A tiny motor drives a rotor through one gear stage, and this is the gear on the motor. Datum: the motor shaft's tip, heights toward the motor, mm.

- Motor shaft: smooth steel, 1.0 across, 5 mm long; the motor's face is at 5. The gear is pushed on over the tip, without glue.
- Mating wheel: acetal, 60 teeth, module 0.3, 20°, profile shift -0.4, thinned for backlash. Its axis is 10.5 away and its teeth lie between 0.6 and 2.6.
- Ratio: 6 to 1.
- Torque: 1.43 mN m at most in flight; speed up to 34,200 rpm.
- With the gear on, the motor is lowered through a 4.4 hole.
- Low noise matters, and it runs dry.
- 400,000 a year.

Ten teeth follow from the ratio. With so few, standard 20° teeth are undercut at the root. A shift of about (17 - 10) / 17 = 0.41 cures that, and the wheel's -0.4 calls for +0.4. The tip diameter becomes 3.84 mm, which still passes the 4.4 mm hole.

I mould it in nylon, which is tough, quiet and a good partner for acetal. Before losses, the tooth force is 1.43 / 1.5 = 0.95 N.

Grip on a smooth 1 mm shaft is the hard part. The bore is 0.97 mm, a light press all round. Three flats stand in to 0.455 mm from the axis and bite harder, without stretching the whole ring. About 0.7 mm of nylon is left under the teeth. A cone at the motor end starts the shaft.

It is 3.2 mm long, so the wheel's teeth stay fully in mesh with 0.6 mm to spare at each end.

The model, in OpenSCAD:

```openscad
// Pinion. The tip of the motor's shaft is at z = 59, and the motor lies above.

$fn = 96;
eps = 0.01;

CRUSH = 0.045;  // how far a gripping rib or flat stands into what is pressed past it
MODULE = 0.3;
PINION_TEETH = 10;
SHIFT = 0.4;
MOTOR_SHAFT = 1;
PINION_Z = [59, 62.2];
LEAD_IN = 0.4;
FLANK_STEPS = 8;

function polar(r, angle) = r * [cos(angle), sin(angle)];
function turned(p, angle) = [p.x * cos(angle) - p.y * sin(angle), p.x * sin(angle) + p.y * cos(angle)];
function involute(a) = tan(a) * 180 / PI - a;

// Centre of the circle through three points.
function arc_centre(a, b, c) =
    let (u = b - a, v = c - a)
    a + [v.y * (u * u) - u.y * (v * v), u.x * (v * v) - v.x * (u * u)] / (2 * cross(u, v));

// Points of the arc from a through b to c.
function arc(a, b, c) =
    let (
        m = arc_centre(a, b, c),
        from = atan2(a.y - m.y, a.x - m.x),
        to = atan2(c.y - m.y, c.x - m.x)
    )
    [for (i = [0:FLANK_STEPS]) m + polar(norm(a - m), from + (to - from) * i / FLANK_STEPS)];

// Involute teeth, 20 degrees, with a tooth centred at the angle turn.
module gear_outline(teeth, shift, turn) {
    pitch = MODULE * teeth / 2;
    alpha = 20;
    base = pitch * cos(alpha);
    tip = pitch + MODULE * (1 + shift);
    root = pitch - MODULE * (1.4 - shift);
    half = MODULE * (PI / 2 + 2 * shift * tan(alpha)) / (2 * pitch) * 180 / PI + involute(alpha);
    start = max(base, root);
    flank = [for (r = [start, (start + tip) / 2, tip])
        polar(r, half - involute(acos(min(base / r, 1))))];
    curve = arc(flank[0], flank[1], flank[2]);
    side = root < base ? concat([polar(root, half)], curve) : curve;
    last = len(side) - 1;
    tooth = concat(
        [for (p = side) [p.x, -p.y]],
        [for (i = [last:-1:0]) side[i]]
    );
    polygon([for (k = [0:teeth - 1]) for (p = tooth) turned(p, turn + 360 * k / teeth)]);
}

// a light press all round, and three flats that bite on the motor's shaft
module bore() {
    intersection() {
        circle(r = MOTOR_SHAFT / 2 - 0.015);
        circle(r = (MOTOR_SHAFT / 2 - CRUSH) / cos(60), $fn = 3);
    }
}

module pinion() {
    difference() {
        translate([0, 0, PINION_Z[0]])
            linear_extrude(height = PINION_Z[1] - PINION_Z[0])
                difference() {
                    gear_outline(PINION_TEETH, SHIFT, 0);
                    bore();
                }
        translate([0, 0, PINION_Z[1] - LEAD_IN])
            cylinder(
                h = LEAD_IN + eps,
                r1 = MOTOR_SHAFT / 2 - 0.1,
                r2 = MOTOR_SHAFT / 2 - 0.1 + (LEAD_IN + eps) * tan(30)
            );
    }
}

pinion();
```
